Two thin steel bands run past the carriage of our air cylinder, one above and one below a metal web. This part guides both at the web's end, at up to 1 m/s.

Lengths are from the carriage's middle, heights from the bore's axis. The web is 3.2 mm thick, runs in a 5 mm slot and ends at 36 mm. Below it is a roof at height 11.2, 8.6 mm wide, with a round recess at 25 mm, 6 mm across and 1 mm deep. Above it is a floor with its top at 31, ending at 36.5 mm.

The upper band's underside is at 33 and falls at 13° from 37 mm. The lower band's top is at 9.2 and rises at 12° from 37 mm. Both bends have 80 mm radius. The lower band's tension of 20 N presses with about 4 N. It must fit without tools; 1,600 a year.

Steel sliding on it at 1 m/s under a few newtons suits acetal, and a clip-on shape at 1,600 a year suits moulding.

The part is a wedge that grips the web's end from above and below. A 3 mm fin fills the space beyond the web, with 1 mm of air each side in the slot. On top a saddle 14 mm wide reaches back over the floor. Below, a shoe 8 mm wide reaches back under the roof. Each is 1.95 mm thick over the level part, which leaves 0.05 mm to its band.

Both follow the bands' 80 mm bends out to 52 mm, so that the bands curve and do not kink at the web's end.

A barb 0.6 mm high on the shoe snaps into the roof's recess. Its sloping front lets the part be pushed on by hand.

The model, in CadQuery:

```python
"""Band support. A wedge that clips over the end of the web: its saddle lifts the outer band, its shoe holds the inner one down."""

from math import cos, radians, sin, sqrt, tan
import cadquery as cq

BORE = 32
DRAFT = 0.5
BARREL_TOP = 24
SLOT_W = 5
BAND_R = 80  # bends the inner band by 250 MPa and the outer one by 190
OUTER_LIFT = 9
OUTER_TOE = 76
OUTER_RAMP = 13
INNER_T, INNER_DIP, INNER_TOE, INNER_RAMP = 0.2, 6.25, 66.5, 12
BEVEL_ANGLE, BAND_SEAT_W = 4, 9.4
BAND_SEAT_Z = sqrt(BORE**2 - BAND_SEAT_W**2) / 2
SLOT_FOOT = BAND_SEAT_Z + (BAND_SEAT_W - SLOT_W) / 2 * tan(radians(BEVEL_ANGLE))
INNER_Z = SLOT_FOOT - INNER_T
CHEEK_BOTTOM = 31
FLOOR_HALF = 36.5
ROOF_Z = 11.2
CATCH_X = 25
CATCH_D = 6
SUPPORT_NOSE, SUPPORT_FIN, SUPPORT_PLAY = 52, 3, 0.05
SADDLE_W, SADDLE_END = 14, 18
SHOE_W, SHOE_END = 8, 22
BARB_H, BARB_RAMP, BARB_PLAY = 0.6, 3, 0.3


def band_bend(z, rise, toe, ramp):
    """Where a band level at z + rise starts to bend, where it runs straight again, and where it passes the nose."""
    heel = toe - abs(rise) / tan(radians(ramp))
    slope = radians(-ramp if rise > 0 else ramp)
    reach = BAND_R * tan(radians(ramp / 2))
    level = z + rise
    return (
        (heel - reach, level),
        (heel + reach * cos(slope), level + reach * sin(slope)),
        (SUPPORT_NOSE, level + (SUPPORT_NOSE - heel) * tan(slope)),
    )


back, under = FLOOR_HALF + SUPPORT_PLAY, INNER_T + SUPPORT_PLAY
catch = CATCH_X + sqrt(CATCH_D**2 - SUPPORT_FIN**2) / 2 - BARB_PLAY
sag = (SUPPORT_NOSE - back - 1) * tan(radians(OUTER_RAMP))


def saddle(offset):
    """Outline of the saddle, under the outer band."""
    start, end, nose = band_bend(BARREL_TOP - SUPPORT_PLAY, OUTER_LIFT, OUTER_TOE, OUTER_RAMP)
    return (
        cq.Workplane("XZ")
        .workplane(offset=offset)
        .moveTo(SADDLE_END, CHEEK_BOTTOM)
        .lineTo(back + 1, CHEEK_BOTTOM)
        .lineTo(SUPPORT_NOSE, CHEEK_BOTTOM - sag)
        .lineTo(*nose)
        .lineTo(*end)
        .tangentArcPoint(start, relative=False)
        .lineTo(SADDLE_END, start[1])
        .close()
    )


start, end, nose = band_bend(INNER_Z + under, -INNER_DIP, INNER_TOE, INNER_RAMP)
shoe = (
    cq.Workplane("XZ")
    .moveTo(SHOE_END, start[1])
    .lineTo(*start)
    .tangentArcPoint(end, relative=False)
    .lineTo(*nose)
    .lineTo(SUPPORT_NOSE, ROOF_Z + sag)
    .lineTo(back + 1, ROOF_Z)
    .lineTo(SHOE_END, ROOF_Z)
    .close()
    .extrude(SHOE_W / 2, both=True)
)
web = (
    cq.Workplane("XZ")
    .polyline([(back, ROOF_Z), (back + 1, ROOF_Z), (SUPPORT_NOSE, ROOF_Z + sag), (SUPPORT_NOSE, CHEEK_BOTTOM - sag), (back + 1, CHEEK_BOTTOM), (back, CHEEK_BOTTOM)])
    .close()
    .extrude(SUPPORT_FIN / 2, both=True)
)
barb = (
    cq.Workplane("XZ")
    .polyline([(catch - BARB_RAMP - BARB_H, ROOF_Z - BARB_H), (catch, ROOF_Z - BARB_H), (catch, ROOF_Z + BARB_H), (catch - BARB_H, ROOF_Z + BARB_H), (catch - BARB_RAMP - BARB_H, ROOF_Z)])
    .close()
    .extrude(SUPPORT_FIN / 2, both=True)
)
flank = saddle(SUPPORT_FIN / 2).extrude((SADDLE_W - SUPPORT_FIN) / 2, taper=2 * DRAFT)

support = (
    saddle(0)
    .extrude(SUPPORT_FIN / 2, both=True)
    .union(web)
    .union(shoe)
    .union(barb)
    .union(flank)
    .union(flank.mirror("XZ"))
)

result = support
```
